Connects a pneumatic gripper to a small robot's tool flange. Datum: the centre of the flange's face.

- Flange, ISO 9409-1-31.5-4-M5: recess 20 mm across and 6 mm deep; four M5 threads on a 31.5 mm circle at 45°. A loose 5 mm dowel at (15.75, 0) stands out 6.5 mm and must not be able to fall out.
- Gripper: flat base 84 x 36 mm. Four M3 screws at (±30, ±14.5) come through it and stand out 9 mm. It is located by two 3 mm dowels at (±26, 0).
- The gripper covers the whole joint, so nothing may stand proud under it.
- Peak moments: 8.3 N m bending, 3.3 N m twisting.
- Every millimetre of thickness adds to the arm's lever.
- 150 a year.

Screw heads and threads set the thickness. An M5 cap head needs a 5.5 mm well to lie below the face, and I leave 5.5 mm under it. The resulting 11 mm also gives the gripper's M3 screws their 9 mm of thread.

A spigot 19.97 mm across and 4 mm high centres the adapter in the flange's recess. The dowel must then only fix the angle. If it also centred, the two would fight, so its slot is close in width but 1 mm longer radially. The slot is 7 mm deep and closed at the top, which traps the loose dowel with 0.5 mm to spare. At the twisting peak the dowel would take at most 3300 / 15.75 = 210 N.

The gripper's two dowels press into holes 0.02 mm under size, so they stay here when the gripper comes off.

I mill it from a 6061 block, 90 x 36 mm, first from the gripper's side and then from the flange's, and anodise it with the fits masked.

CAD program (FreeCAD, mm):

```python
"""Tool adapter."""

import math
import FreeCAD as App
import Part
from FreeCAD import Vector

CENTRE = Vector(0, 0, 0)
SIDES = (-1, 1)


def ring(pcd, count, first=0):
    angles = [math.radians(first + 360 * k / count) for k in range(count)]
    return [(pcd / 2 * math.cos(a), pcd / 2 * math.sin(a)) for a in angles]


def corners(x, y):
    return [(a * x, b * y) for a in SIDES for b in SIDES]


CLEAR = {3: 3.4, 4: 4.5, 5: 5.5, 6: 6.6, 8: 9}
LEAD = 0.5  # lead-in of seats and spigots
SPIGOT_PLAY = 0.03
DOWEL_PRESS = 0.02
FLANGE_RECESS = (20, 6)
FLANGE_PCD = 31.5
FLANGE_PIN = 5
FLANGE_SCREWS = ring(FLANGE_PCD, 4, 45)
FLANGE_PIN_AT = Vector(FLANGE_PCD / 2, 0, 0)
ADAPTER, ADAPTER_SPIGOT, ADAPTER_WELL = (90, 36, 11), 4, (9.5, 5.5)
PIN_SLOT = (FLANGE_PIN + SPIGOT_PLAY, 1, 7)  # width, travel, depth; the spigot centres and the pin only clocks
GRIPPER_SCREWS = corners(30, 14.5)
HAND_DOWELS = [(-26, 0), (26, 0)]
HAND_DOWEL = (3, 10)
DOWN = Vector(0, 0, -1)


def holes(part, z, points, d, depth, lead=0):
    """Flat-ended holes that go down from height z, with a 45 degree lead-in."""
    for x, y in points:
        top = Vector(x, y, z)
        part = part.cut(Part.makeCylinder(d / 2, depth, top, DOWN))
        if lead:
            part = part.cut(Part.makeCone(d / 2 + lead, d / 2, lead, top, DOWN))
    return part


def slot(at, d, travel, depth):
    """A slot along X that goes up from a point."""
    r, h = d / 2, travel / 2
    a, b = at + Vector(-h, -r, 0), at + Vector(h, -r, 0)
    c, e = at + Vector(h, r, 0), at + Vector(-h, r, 0)
    outline = Part.Wire([
        Part.LineSegment(a, b).toShape(),
        Part.Arc(b, at + Vector(h + r, 0, 0), c).toShape(),
        Part.LineSegment(c, e).toShape(),
        Part.Arc(e, at + Vector(-h - r, 0, 0), a).toShape(),
    ])
    return Part.Face(outline).extrude(Vector(0, 0, depth))


length, width, t = ADAPTER
adapter = Part.makeBox(length, width, t, Vector(-length / 2, -width / 2, 0))
upright = [e for e in adapter.Edges if abs(e.CenterOfMass.z - t / 2) < 1e-6]
adapter = adapter.makeFillet(4, upright)

spigot = Part.makeCylinder((FLANGE_RECESS[0] - SPIGOT_PLAY) / 2, ADAPTER_SPIGOT, CENTRE, DOWN)
adapter = adapter.fuse(spigot).removeSplitter()
rim = [e for e in adapter.Edges if abs(e.CenterOfMass.z + ADAPTER_SPIGOT) < 1e-6]
adapter = adapter.makeChamfer(LEAD, rim)

adapter = holes(adapter, t, FLANGE_SCREWS, *ADAPTER_WELL)
adapter = holes(adapter, t, FLANGE_SCREWS, CLEAR[5], t)

adapter = adapter.cut(slot(FLANGE_PIN_AT, *PIN_SLOT))
mouth = [e for e in adapter.Edges if e.CenterOfMass.distanceToPoint(FLANGE_PIN_AT) < FLANGE_PIN
         and abs(e.CenterOfMass.z) < 1e-6]
adapter = adapter.makeChamfer(LEAD, mouth)

adapter = holes(adapter, t, GRIPPER_SCREWS, 3, t)
adapter = holes(adapter, t, HAND_DOWELS, HAND_DOWEL[0] - DOWEL_PRESS, t, lead=0.3)

result = adapter
Part.show(result)
```
